Each arm of a drone needs a straight member between its hinge socket and its motor mount, with the motor's leads and their plugs, 14 × 6.2 mm together, passing inside. Both neighbours have round bores of 30.1 mm and hold 50 mm of it, their end stops 258 mm apart, with a 1 mm flange lying on each, a lead liner's on the inner and the lead holder's on the outer; measured from the inner flange's face, 3.2 mm rivets enter level from both sides at 44.2 mm, a level 4 mm pin crosses at 239 mm, and a holder for the leads will be fitted to the outer end's bore. The rotor lifts with up to 110 N at 296 mm, the arm should be light and stiff, it flies in rain, and the yearly need is 400.

A round tube fills both bores and leaves the middle free for the leads. I take 30 mm outside with a 1 mm wall, sawn to 256 mm, drilled in a jig and anodised. There is no further machining.

The worst section is where the tube leaves the hinge socket, 50 mm from its inner end. The lever there is 246 mm, so the moment is 27 N m. With a section modulus of 639 mm³ the stress is 42 MPa, less than a tenth of the yield of 7075-T6. The 156 mm between the sockets bends by about 0.8 mm at the rotor. Carbon would be lighter, but this tube needs only a saw and a drill, and weighs about 66 g.

All holes run level through the tube, at mid-height, where lift causes almost no bending stress. They are 3.3 mm for the rivets and 4.2 mm for the pin. The 28 mm bore passes the plugs easily.

The part in OpenSCAD (millimetres):

```openscad
// Arm tube.

$fn = 96;
eps = 0.1;

ARM_REACH = 331;
COLLAR_END = 38;
COLLAR_TRAVEL = 38;
SOCKET_FLOOR = 34;
LINER_T = 1;
TUBE_D = 30;
TUBE_WALL = 1;
TUBE_X = SOCKET_FLOOR + LINER_T;
RIVET_HOLE = 3.3;
RIVET_HEAD = [6.4, 1];
CROSS_PIN_D = 4;
RIVET_X = COLLAR_END + COLLAR_TRAVEL + RIVET_HEAD[0] / 2;  // the hinge's lock collar, once unscrewed, slides out along the socket until the rivets' heads stop it
TUBE_STOP = -39;
POD_PIN_X = -57;
TUBE_L = ARM_REACH + TUBE_STOP - LINER_T - TUBE_X;

// [x, diameter, turn about the tube's axis]
ARM_TUBE_HOLES = [
    [RIVET_X - TUBE_X, RIVET_HOLE, 90],
    [ARM_REACH + POD_PIN_X - TUBE_X, CROSS_PIN_D + 0.2, 90]
];

module cross_hole(at, d, length, rotation = [90, 0, 0]) {
    translate(at)
        rotate(rotation)
            cylinder(d = d, h = length, center = true);
}

module pipe(d, wall_t, length, holes) {
    difference() {
        rotate([90, 0, 90])
            difference() {
                cylinder(d = d, h = length);
                translate([0, 0, -eps])
                    cylinder(r = d / 2 - wall_t, h = length + 2 * eps);
            }
        for (hole = holes)
            cross_hole([hole[0], 0, 0], hole[1], d + 2, [hole[2], 0, 0]);
    }
}

pipe(TUBE_D, TUBE_WALL, TUBE_L, ARM_TUBE_HOLES);
```
